This is the propeller blade for those rotors of a spraying drone that turn clockwise seen from above. There are two on each of three rotors: 1,200 a year.

The blade swings on an upright pivot 25 mm from the rotor's axis, so that it folds for transport and is thrown open by the spin. Its bearing is a bronze bush, 10 mm outside and 5.3 mm long, glued into the blade. Nylon washers, 18 mm across, lie above and below with 5.5 mm between them. The neighbouring rotor's axis is 730 mm away, so keep the tip within 320 mm of the pivot.

A pair of blades lifts 44 N in hover at 3,450 rpm and 80 N at the 4,650 rpm limit. Hover should take no more than 1.4 N m a rotor. The blades meet spray mist, dust and the odd stalk.

Low hover torque wants a long blade, so it reaches 305 mm from the pivot and leaves 70 mm between the tips of neighbouring rotors. It is moulded in nylon with 30% glass: a twisted shape at this number suits a mould, and two plain halves release it.

It weighs 43 g and should pull outward with 1,300 to 1,400 N at full speed. The eye is 28 mm across and 5.5 mm thick. Beside the 10.1 mm hole that leaves 98 mm², or up to 14 MPa. The neck is 25 mm wide and about 5 mm thick, so the pull gives up to 12 MPa there. Bending from lift comes on top and needs a spin test.

The chord grows to 49 mm about 90 mm out, which is 46 mm seen from above, and falls toward the tip. The pitch falls from 22° to 7°, because the tip moves faster. From 65 mm outward both edges are 0.8 mm thick, so that they fill and don't chip at once.

The model, in FreeCAD:

```python
"""Right blade."""

import math
import FreeCAD as App
import Part
from FreeCAD import Vector

BLADE_L = 305  # 26 inch propellers
EYE_D, EYE_T = 28, 5.5
BLADE_BUSH_D = 10
BLADE_EDGE = 0.8
BLADE_ROWS = [(6, -12, 12, 0, 5.2, 4.6), (17, -12.5, 12.5, 1, 5.2, 4), (30, -15.5, 13.5, 10, 5.2, 2.2), (45, -20, 16, 19, 4.8, 1), (65, -25, 18, 22, 4.3), (90, -27, 19, 21, 4.1),
              (120, -26, 18, 18, 3.8), (155, -24, 17, 14, 3.5), (190, -22, 15, 12, 3.1), (225, -19, 13, 10, 2.7), (255, -16, 11, 9, 2.3), (280, -13, 9, 8, 2), (296, -11, 7, 7, 1.8), (BLADE_L, -8, 3, 7, 1.5)]


def tan(degrees):
    return math.tan(math.radians(degrees))


def aerofoil(x, trailing, leading, pitch, thickness, edge=BLADE_EDGE):
    """A section of the blade, blunt at both edges, on a chord line that rises to the leading edge."""
    def at(f, z):
        y = leading + f * (trailing - leading)
        return Vector(x, y, y * tan(pitch) + z)

    def spline(points):
        curve = Part.BSplineCurve()
        curve.interpolate(Points=points, Parameters=[f ** 0.7 for f, _ in swell])
        return curve.toShape()

    swell = ((0, 0), (0.06, 0.5), (0.18, 0.88), (0.35, 1), (0.55, 0.88), (0.8, 0.48), (1, 0))
    camber = 0.5 + 0.3 * min(pitch / 7, 1)
    back = [at(f, edge / 2 + s * camber * (thickness - edge)) for f, s in swell]
    face = [at(f, -edge / 2 - s * (1 - camber) * (thickness - edge)) for f, s in swell]
    return Part.Wire([spline(back), Part.makeLine(back[-1], face[-1]), spline(face), Part.makeLine(face[0], back[0])])


def make_left_blade():
    """Turns anticlockwise seen from above."""
    sections = [aerofoil(*row) for row in BLADE_ROWS]
    base = Vector(0, 0, -EYE_T / 2)
    blade = Part.makeLoft(sections, True, False, False, 8)
    blade = blade.fuse(Part.makeCylinder(EYE_D / 2, EYE_T, base))
    return blade.cut(Part.makeCylinder(BLADE_BUSH_D / 2 + 0.05, EYE_T, base))


left = make_left_blade()

result = left.mirror(Vector(0, 0, 0), Vector(0, 1, 0))
Part.show(result)
```
